A magnet rotor of about 5.5 kg runs at 1,771 r/min and has to be balanced at both ends. Its magnets cannot be drilled, so each end needs a part that can give up metal.

- Shaft: steel, ground to 42.04 mm where the part sits.
- Beside it: the rotor core, 72 mm across, with magnets out to 81.8 mm.
- Room along the shaft: 4 mm at the front, where the part fills the space between the shaft's collar and the core, and 5 mm at the rear, between the core and the brake's hub. The rotor passes through a stator bore of 84 mm during assembly.
- The part must not lead the magnets' field from pole to pole.
- It must stay tight at 120 °C.
- 8,000 a year, two to a motor.

Brass C260 is not magnetic and drills cleanly. The ring is 80 mm outside, 2 mm inside the stator's bore all round, and 4 mm thick. A flat-bottomed 8 mm hole, 3 mm deep so that it stays clear of the magnets, takes out 1.3 g at a radius of 35 mm. It is cut with an end mill, because the point of a common drill reaches 2.4 mm further and would go through the ring into the magnets. That corrects 45 g mm, and there is room for several.

The bore is 41.96 mm, so the ring is shrunk on 0.08 mm tight and needs no key or screw. Brass outgrows the steel shaft by about 0.034 mm from 20 to 120 °C, and more than half of the grip remains.

The blank is laser-cut with a small bore, which is then turned to its fit, because a cut edge is not accurate enough for a shrink seat. The ring is plain and the same on both faces, so it fits either end.

The part in CadQuery (millimetres):

```python
"""Balance ring."""

import cadquery as cq

CORE_SEAT_D = 42
BALANCE_OD, BALANCE_T = 80, 4
BALANCE_BORE = CORE_SEAT_D - 0.04  # shrunk on, 0.08 tight; at 120 C the brass keeps half of that

balance = (
    cq.Workplane("XY")
    .circle(BALANCE_OD / 2)
    .circle(BALANCE_BORE / 2)
    .extrude(BALANCE_T)
)

result = balance
```
